- A robot drives up to its dock, and this part takes the charging current from one spring contact there: 6 A at 29.2 V.
- Datum: the face of an insulating plate on which the part stands. The shell's outer skin lies up to 19 mm in front of that face, and the contact surface must stand at least 2 mm out of the skin.
- The dock's contact is 10 mm wide and may arrive 25 mm off to either side.
- Screws come through the insulating plate from behind, 24 mm to each side of the middle: M4, reaching 7.2 mm beyond the plate.
- A plastic sensor, 23 mm across, has its centre 16.5 mm from the part's centreline. Touching it does no harm.
- Wet cleaning, and a rubbing contact several times a day.
- 2,000 a year.

Sideways error sets the length: 25 mm each way plus a 10 mm contact needs 60 mm. The bar is 68 mm long, of which 66 mm is flat. The sensor leaves 5 mm above or below the centreline, so the bar uses all of it and is 10 mm high.

A depth of 22 mm brings the face at least 3 mm out of the shell. As one solid piece it carries the current from the face straight to the screws at its back, with no joint between.

Free-cutting brass mills quickly and conducts well. The ends are rounded to 3 mm, and a 1 mm chamfer round the face lets the contact slide on without catching. Two M4 threads, 10 mm deep, stay blind, so the face has no holes. Nickel plating keeps wet cleaning from tarnishing the contact.

CAD program (CadQuery, mm):

```python
"""Charging bar."""

import cadquery as cq

SIDES = (-1, 1)
BAR_L = 68
BAR_H = 10
BAR_DEPTH = 22
BAR_SCREW_X = 24
BAR_R, BAR_CHAMFER = 3, 1

BAR_THREAD = 10

bar = (
    cq.Workplane("XY")
    .box(BAR_L, BAR_H, BAR_DEPTH, centered=(True, True, False))
    .edges("|Z")
    .fillet(BAR_R)
    .faces(">Z")
    .edges()
    .chamfer(BAR_CHAMFER)
    .faces("<Z")
    .workplane(origin=(0, 0, 0))
    .pushPoints([(s * BAR_SCREW_X, 0) for s in SIDES])
    .hole(2 * 2, BAR_THREAD)
)

result = bar
```
